This bracket steadies the top of a lift ram on the front of a mast rail, and anchors one end of a chain.

Everything is measured from the ram's axis, x forward and y outward. The rail's front flange is at x -130, from y -60 to 0. The ram's neck is 80 mm in diameter. The ram goes in from above, with a weld bead round its 70 mm base. The chain's M16 anchor stands at (-80, 16) and pulls up with 8.7 kN, half of 1,775 kg. A flat cable of 8 x 26 passes upright at (-80, -14), or on the other side a 7 mm data cable at (-80, -4.5), in a space of up to 28 mm in y.

The carriage slides past at y -65, and its lug for the chain's other end at x 62. The neighbouring stage slides past at x -130 from y 5 to 65, with screw heads 12 high between y 16 and 34. A gusset 12 thick may support the bracket from below at y -48. We need 240 a year, left and right.

A flat plate can carry all three functions, so this is 20 mm S355, cut, drilled and welded to the rail.

The ram's hole is 81 mm. It holds the 80 mm neck with half a millimetre all round, and the base with its weld bead passes through with room to spare.

The root is 55 long on the 60 mm flange. The chain's pull at 50 mm from the rail makes 435 N m, or 119 MPa in the root alone. It also acts 46.5 mm outside the root's middle, which adds a twist of 405 N m and 70 MPa of shear. Together they make 170 MPa, about half the yield of 345 MPa; the gusset relieves the bending.

On the outer side the edge slants away from the rail, from x -118 to -95. This lets the other stage's screw heads pass with over 7 mm to spare. The inner edge at y -58 clears the carriage by 7, and the front edge at x 54 clears its lug by 8.

A 17.5 mm hole takes the anchor. Beside it, a window of 20 x 28 lets either cable through. The plate is turned over for the other side.

CAD program (CadQuery, mm):

```python
"""Free collar. It holds the ram by its neck, so that the seam at the base passes with room to spare."""

import cadquery as cq

FREE = {3: 3.4, 4: 4.5, 5: 5.5, 6: 6.6, 8: 9, 10: 11, 12: 13.5, 16: 17.5, 20: 22}
RAIL = (180, 60, 20)
RAIL_Y = 570
STAGE_STEP = 65
RAIL_FRONT = RAIL[0] / 2
CARRIAGE_Y = RAIL_Y - 3 * STAGE_STEP
FREE_RAM = (220, 440, 470)
NECK = (80, 55)
BRACKET_T = 20
SHEAVE_R = 80
CHAIN_OFF = 16
HOSE_OFF = -14
HOSE_GROOVE = 28


def free_bracket(d, *more):
    """It stands out from an inner rail's front flange, about the ram's axis, with a window for the mast cable; y runs outward."""
    root, inner = RAIL_FRONT - FREE_RAM[0], CARRIAGE_Y + 7 - FREE_RAM[1]
    window = (
        cq.Workplane("XY")
        .box(BRACKET_T, HOSE_GROOVE, 2 * BRACKET_T)
        .edges("|Z")
        .fillet(4)
        .translate((-SHEAVE_R, HOSE_OFF, 0))
    )
    bracket = (
        cq.Workplane("XY")
        .polyline([(root, inner), (54, inner), (54, 54), (root + 35, 54), (root + 12, -3), (root, -3)])
        .close()
        .extrude(BRACKET_T / 2, both=True)
        .edges("|Z and >X")
        .fillet(30)
        .edges("|Z")
        .edges(">Y")
        .edges("<X")
        .fillet(10)
        .cut(window)
    )
    for diameter, points in ((d, [(0, 0)]), *more):
        bracket = bracket.faces(">Z").workplane(origin=(0, 0, 0)).pushPoints(points).hole(diameter)
    return bracket


result = free_bracket(NECK[0] + 1, (FREE[16], [(-SHEAVE_R, CHAIN_OFF)]))
```
